- Purpose: give the screws something to bite into where a servo's plastic horn is fixed to a wooden upright. The horn's flange alone gives them only 1.5 mm.
- Stack along the servo's axis, from outside: upright 3 mm, horn flange 1.5 mm, this part, then the servo's fixed collar, 3.5 mm below the flange.
- The horn's hub, 7.2 mm in diameter, passes through the middle.
- Screws: three 2 mm tapping screws, 7 mm long under the head, driven from outside. They use three of the four holes that the horn has at 90-degree steps on a 13 mm circle.
- Torque through the joint: 0.18 N m when the servo stalls.
- Quantity: 1,000 a year.

After the upright and the flange, 2.5 mm of each screw is left to hold. A 3 mm MDF ring takes all of it, keeps the screw ends 0.5 mm inside its face and runs 0.5 mm clear of the servo's collar. It is laser-cut from plain sheet, and the pilots are drilled to 1.6 mm so that the 2 mm threads cut their own way.

At stall, each screw carries 180 / (3 x 6.5) = 9 N sideways. The ring is 21 mm across, which leaves 3.2 mm of wood outside the pilots. The 7.6 mm centre hole clears the hub by 0.2 a side and leaves 1.9 mm inside them. I drill four pilots, though three are used, so the ring fits in any quarter turn.

The part in FreeCAD (millimetres):

```python
"""Horn ring."""

import FreeCAD as App
import Part
from FreeCAD import Vector

SHEET = 3
PILOT = 1.6  # drilled, for 2 mm tapping screws
HORN_HUB = 7.2
HORN_SCREW_R = 6.5
HORN_ANGLE = 45  # arms and screws lie on the diagonals
HORN_PLAY = 0.2  # a side, round the hub
RING_D = 21

ring = Part.makeCylinder(RING_D / 2, SHEET)
holes = [Part.makeCylinder(HORN_HUB / 2 + HORN_PLAY, SHEET)]
for i in range(4):
    hole = Part.makeCylinder(PILOT / 2, SHEET, Vector(HORN_SCREW_R, 0, 0))
    holes.append(hole.rotated(Vector(0, 0, 0), Vector(0, 0, 1), HORN_ANGLE + i * 90))
ring = ring.cut(holes)

result = ring
Part.show(result)
```
